A cabinet door is held at its top by a sprung bolt that a finger draws down to release it. Measure from the door's top edge. The cabinet's top begins 3 mm above, with a 5.5 mm hole through 2.1 mm of steel and 17 mm of free space beyond. In the door, the bolt passes a 5.5 mm hole in the top flange, which is 1.8 mm thick there, and two lugs with 5.8 mm holes, 20 and 59 mm below the edge, each 1 mm thick.

A 2 mm cross pin, pressed through the bolt 35 mm below the edge when at rest, takes the spring's push and allows 10 mm of travel. The spring pushes up with 4 N, rising to 10 N. A forced door loads the bolt sideways with 460 N across the gap. The finger reaches in from behind, no more than 100 mm below the edge. Two per cabinet, 40,000 a year.

Bolt and finger pull can be one piece of bent rod, so I use 5 mm S235, cross drilled and zinc plated.

The tip stands 45 mm above the cross hole, which puts it 10 mm above the door and 7 mm into the cabinet's top. Drawn down 10 mm, it is level with the door's edge and clears the top by 3 mm.

The side load acts over 4.95 mm between the middles of the two bearings, so 460 N bends the rod at 186 MPa, against 235 for the steel. The 2 mm hole sits below the upper lug, away from that bending.

The straight shank is 74 mm long and ends 4 mm below the lower lug, so the bend never touches it. There the rod turns through a right angle into a tail with 20 mm of straight for the finger. The bend's inside radius is 5 mm, one diameter. Both ends have 0.5 mm chamfers, and the upper one helps the tip find its hole.

The part in CadQuery (millimetres):

```python
"""Upper pin. The origin is the middle of its cross hole."""

import cadquery as cq

HEIGHT = 1015
GAP = 3  # round the doors
RIM = 20
SOFFIT = HEIGHT - RIM
PIN_D = 5
PIN_EDGE = 0.5
PIN_OUT = 10
PIN_SHANK = 74
PIN_BEND = 7.5
PIN_TAIL = 20
STROKE = 10
GUIDE_DROP = 40
CROSS_D = 2
GUIDE_Z = SOFFIT - GAP - GUIDE_DROP
CROSS_Z = GUIDE_Z + STROKE / 2
PIN_TIP = SOFFIT - GAP + PIN_OUT - CROSS_Z

elbow = PIN_TIP - PIN_SHANK - PIN_BEND
path = (
    cq.Workplane("XZ")
    .moveTo(0, PIN_TIP)
    .lineTo(0, elbow + PIN_BEND)
    .tangentArcPoint((PIN_BEND, elbow), relative=False)
    .lineTo(PIN_BEND + PIN_TAIL, elbow)
)
pin = (
    cq.Workplane("XY", origin=(0, 0, PIN_TIP))
    .circle(PIN_D / 2)
    .sweep(path)
    .faces("%PLANE")
    .edges()
    .chamfer(PIN_EDGE)
)
cross_hole = cq.Workplane("YZ").circle(CROSS_D / 2).extrude(PIN_D, both=True)

result = pin.cut(cross_hole)
```
